When no sensor is plugged into a deck socket, this part keeps spilt liquid out of its contacts.

- The socket's recess is 25 mm across and 6.5 mm deep, with a 0.6 mm lead-in. The contacts' face is its floor and must not be touched.
- It is pushed in and pulled out by hand, and must stay in by itself.
- Sealing ring available: 22.5 mm bore, 1.5 mm cord.
- It hangs on a rubber strap, 2 mm thick, with a 20 mm eye. The strap folds over onto the socket, and the part must not fall out of the eye.
- It gets splashes of solvent and silicone oil.
- 200 a year, one for each station.

An O-ring can both seal and hold, so no thread or catch is needed, as long as the air shut in under the cap doesn't push it out again. The spigot is 24.9 mm across and 6 mm long, which stops 0.5 mm short of the contacts. Its groove is 22.6 mm across and 2 mm wide. In the 25 mm recess the 1.5 mm cord has 1.2 mm of room, a squeeze of a fifth.

With a solid spigot and the middle of the groove 3.5 mm from the flange, the ring would seal about 2.9 mm before the flange lands, and so press 3.4 mm of air into the last 0.5 mm. Unless that air leaked away past the contacts, it would push back with over 100 N, even allowing for hollows in their face, while the ring grips with some 20 N: the cap would not stay in. A vent would let spills in too, so the cap has more room for the air, and a ring that seals later: the spigot is bored out from its end, 19 mm across and 7 mm deep, and the middle of the ring's groove is 1.6 mm from the flange. The ring then seals about 1 mm before the flange lands, and presses 2.7 cm³ of air into 2.2 cm³, which pushes back with about 11 N. Whether the ring still grips harder than that when it is oily must be tried on the first cap.

A flange of 27 mm stops the cap on the socket's rim. On its other side a neck 20 mm across and 2 mm long sits in the strap's eye, and a thin head of 24.9 mm keeps it there. The rubber has to stretch by a quarter to pass the head, which is easy once at assembly and unlikely by accident.

The whole is a round part 11.2 mm long, so I turn it from aluminium bar, with one groove cut from each end and the spigot bored out. It is tumbled.

The model, in FreeCAD:

```python
"""Blanking cap. Hangs by its head in the strap's eye. Drawn upside down: the spigot points up, and z = 0 is the head's face toward the strap."""

import FreeCAD as App
import Part
from FreeCAD import Vector

RECESS_D = 25
RECESS_DEEP = 6.5
RING_DEEP = 1.2
TETHER_T = 2
BLANK_D = 26
BLANK_H = 10
BLANK_RING_Z = 5.6  # near the flange, so that the ring seals late
AIR_D = 19  # the spigot's bore, room for the air that the ring shuts in
AIR_DEEP = 7


def lathe_section(*points):
    """Half of a round piece's section, from (diameter, z); a third number breaks that corner."""
    corners = [Vector(p[0] / 2, 0, p[1]) for p in points]
    outline = []
    for i, (p, corner) in enumerate(zip(points, corners)):
        if len(p) == 3:
            for neighbour in (corners[i - 1], corners[(i + 1) % len(corners)]):
                outline.append(corner + (neighbour - corner).normalize() * p[2])
        else:
            outline.append(corner)
    return Part.Face(Part.makePolygon(outline + outline[:1]))


def ring_groove(d, bore, z):
    """An O-ring's groove in a round of d that goes into a bore, from below upward."""
    root = bore - 2 * RING_DEEP
    return [(d, z - 1), (root, z - 1), (root, z + 1), (d, z + 1)]


spigot, flange = RECESS_D - 0.1, BLANK_H - RECESS_DEEP + 0.5
section = lathe_section((0, -1.2), (spigot, -1.2, 0.3), (spigot, 0), (BLANK_D - 6, 0), (BLANK_D - 6, TETHER_T), (BLANK_D + 1, TETHER_T), (BLANK_D + 1, flange),
                        (spigot, flange), *ring_groove(spigot, RECESS_D, BLANK_RING_Z), (spigot, BLANK_H, 0.6), (AIR_D, BLANK_H),
                        (AIR_D, BLANK_H - AIR_DEEP), (0, BLANK_H - AIR_DEEP))
cap = section.revolve(Vector(0, 0, 0), Vector(0, 0, 1), 360)

result = cap
Part.show(result)
```
